- Ties a ball screw's nut to a pivot on a prosthetic shank. Origin: pivot axis on the screw's centre line, in mm.
- Nut: M18 × 1 nose, 6 long, screwed in from above. It needs a seat at least 11 above the pivot, for spanner room.
- The 12 mm screw passes right through.
- Pivot: two 6 mm pins, one from each side, in flanged bushes 8 outside and 6 long, with flanges 12 × 1. The lugs that hold the pins stand 27.2 apart.
- The frame lies 15 behind the pivot. The block tilts up to 5° either way.
- 1,450 N along the screw, in both directions.
- Five a year.

Nut, screw and both pins must meet on one centre. I turn the thread and the bore in one chucking from 7075-T6, then mill the flats and ream the pin bore straight across.

The block is 25 mm wide. With two 1 mm flanges that leaves 0.1 mm at each lug. A 13 mm bore clears the screw and leaves walls of exactly 6 mm, the bushes' length. Each bush then sees 725 / (6 × 6) = 20 MPa.

The body is 12 mm high and 23 mm deep, which stays clear of the frame when it tilts. A 22 mm collar carries the nut 12 mm above the pivot. Its thread is only 5 mm long: with the 1.6 mm run-out below, that leaves 1.4 mm over the bush seats.

The model, in build123d:

```python
"""Nut block."""

import math
from collections import namedtuple
from build123d import *

LEAD_IN = 0.3
Hub = namedtuple("Hub", "x y r")  # a circle that an outline wraps round
Bore = namedtuple("Bore", "kind at way d depth blind edge", defaults=[False, LEAD_IN])  # kind: drill, ream, tap, sink, or mouth (the chamfer alone)
Thread = namedtuple("Thread", "male d pitch start end")  # about z; it begins at start
Y = (0, 1, 0)
OUT = (0, -1, 0)
PITCH = {2: 0.4, 2.5: 0.45, 3: 0.5, 4: 0.7, 5: 0.8, 6: 1, 8: 1.25, 10: 1.5}
POINT = math.tan(math.radians(20))  # a 140 degree drill's cone, for each mm of radius


def at(place, y=0):
    return place[0], y, place[1]


BLOCK_BUSH_D = 8
SEAT_EDGE = 1


def seat_mouth(where, way, d):
    return Bore("mouth", where, way, d, SEAT_EDGE, edge=SEAT_EDGE)


def bush_seats(place, half, d):
    """One bore across the leg for two bushes whose flanges lie outside."""
    return [Bore("ream", at(place, -half), Y, d, 2 * half, edge=SEAT_EDGE), seat_mouth(at(place, half), OUT, d)]


NUT_NOSE = Thread(True, 18, 1, -6, 0)
BLOCK_HALF, BLOCK_DEPTH, BLOCK_H, BLOCK_ROUND, COLLAR_D, COLLAR_TOP, BLOCK_BORE = 12.5, 23, 12, 32.5, 22, 12, 13
BLOCK_THREAD = Thread(False, NUT_NOSE.d, NUT_NOSE.pitch, COLLAR_TOP, COLLAR_TOP - 5)  # its relief stays clear of the bushes' seats
BLOCK_BORES = bush_seats((0, 0), BLOCK_HALF, BLOCK_BUSH_D)
SINK_D = 11.4  # for ISO 10642 M5


def outline(nodes):
    """A flat face through corners (x, y), rounded corners (x, y, radius) and Hubs, counterclockwise."""
    count, lines, edges = len(nodes), [], []
    for a, b in zip(nodes, nodes[1:] + nodes[:1]):
        ra, rb = (n.r if isinstance(n, Hub) else 0 for n in (a, b))
        angle = math.atan2(b[1] - a[1], b[0] - a[0]) + math.asin((ra - rb) / math.dist(a[:2], b[:2]))
        right = Vector(math.sin(angle), -math.cos(angle))
        lines.append([Vector(*a[:2]) + right * ra, Vector(*b[:2]) + right * rb, Vector(math.cos(angle), math.sin(angle))])
    for k, node in enumerate(nodes):
        before, after = lines[k - 1], lines[k]
        if len(node) > 2 and node[2] and not isinstance(node, Hub):
            back = node[2] * math.tan(math.radians(before[2].get_angle(after[2])) / 2)
            before[1], after[0] = before[1] - before[2] * back, after[0] + after[2] * back
    for k in range(count):
        before, after = lines[k - 1], lines[k]
        if (after[0] - before[1]).length > 1e-6:
            edges.append(Edge.make_tangent_arc(before[1], before[2], after[0]))
        assert (after[1] - after[0]).dot(after[2]) > -1e-6, f"no room for the radius after {nodes[k]}"
        if (after[1] - after[0]).length > 1e-6:
            edges.append(Edge.make_line(after[0], after[1]))
    return Face(Wire(edges))


def oblong(x0, y0, x1, y1, r=0):
    x0, x1, y0, y1 = min(x0, x1), max(x0, x1), min(y0, y1), max(y0, y1)
    return [(x0, y0, r), (x1, y0, r), (x1, y1, r), (x0, y1, r)]


def as_face(shape):
    return outline(shape) if isinstance(shape, list) else shape


def along_z(shape, z0, z1, mode=Mode.ADD):
    """Extrudes an (x, y) outline."""
    extrude(Plane.XY.offset(z0) * as_face(shape), abs(z1 - z0), dir=(0, 0, math.copysign(1, z1 - z0)), mode=mode)


def chamfered(section):
    """A half section of corners (diameter, z) and chamfered corners (diameter, z, chamfer), as (radius, z) points."""
    plain, points = [Vector(n[0] / 2, n[1]) for n in section], []
    for k, node in enumerate(section):
        cut = [plain[k] + (plain[j % len(plain)] - plain[k]).normalized() * node[2] for j in (k - 1, k + 1)] if len(node) > 2 else [plain[k]]
        points += [(round(p.X, 4), round(p.Y, 4)) for p in cut]
    return [p for k, p in enumerate(points) if p != points[k - 1]]


def turned(section, mode=Mode.ADD):
    """Revolves a half section about z."""
    revolve(Plane.XZ * outline(chamfered(section)), Axis.Z, mode=mode)


def drill_for(bore):
    """The diameter and depth that are drilled before a hole is tapped or reamed."""
    if bore.kind == "tap":
        return round(bore.d - PITCH[bore.d] + 0.04 * (bore.d > 3), 1 if bore.d > 3 else 2), bore.depth + 2 * PITCH[bore.d] * bore.blind
    return (round(bore.d - 0.2 - 0.3 * (bore.d > 13), 1), bore.depth + 0.6 * bore.blind) if bore.kind == "ream" else (bore.d, bore.depth)


def mouth_of(bore):
    """The diameter of the 90 degree lead-in or countersink."""
    return bore.d + 2 * bore.edge if bore.kind in ("ream", "mouth") else SINK_D if bore.kind == "sink" else bore.d


def holes(bores):
    """Cuts drilled, reamed, tapped and countersunk holes."""
    for bore in bores:
        core, deep = drill_for(bore)
        r, mouth = bore.d / 2, mouth_of(bore) / 2
        section = [(0, -0.5), (mouth, -0.5), (mouth, 0), (r, mouth - r), (r, bore.depth)]
        section += [(core / 2, bore.depth), (core / 2, deep), (0, deep + core / 2 * POINT)] if bore.blind else [(0, bore.depth)]
        plane = Plane(bore.at, z_dir=bore.way)
        revolve(plane * (Plane.XZ * outline([p for k, p in enumerate(section) if p != section[k - 1]])), Axis(bore.at, bore.way), mode=Mode.SUBTRACT)


def relief(thread, start, end):
    """The run-out groove of a thread, as two corners of a half section."""
    d = thread.d - 1.6 * thread.pitch if thread.male else thread.d + 0.4
    return [(d, start), (d, end)]


BLOCK_RUN_OUT = BLOCK_THREAD.end - 1.6
NUT_BLOCK = [(COLLAR_D, COLLAR_TOP, LEAD_IN), (COLLAR_D, BLOCK_H / 2), (BLOCK_ROUND, BLOCK_H / 2), (BLOCK_ROUND, -BLOCK_H / 2), (BLOCK_BORE, -BLOCK_H / 2),
             (BLOCK_BORE, BLOCK_RUN_OUT), *relief(BLOCK_THREAD, BLOCK_RUN_OUT, BLOCK_THREAD.end), (BLOCK_THREAD.d, BLOCK_THREAD.end), (BLOCK_THREAD.d, COLLAR_TOP)]

with BuildPart() as block:
    turned(NUT_BLOCK)
    along_z(oblong(-BLOCK_DEPTH / 2, -BLOCK_HALF, BLOCK_DEPTH / 2, BLOCK_HALF), -BLOCK_H / 2, COLLAR_TOP, Mode.INTERSECT)
    holes(BLOCK_BORES)

result = block.part
```
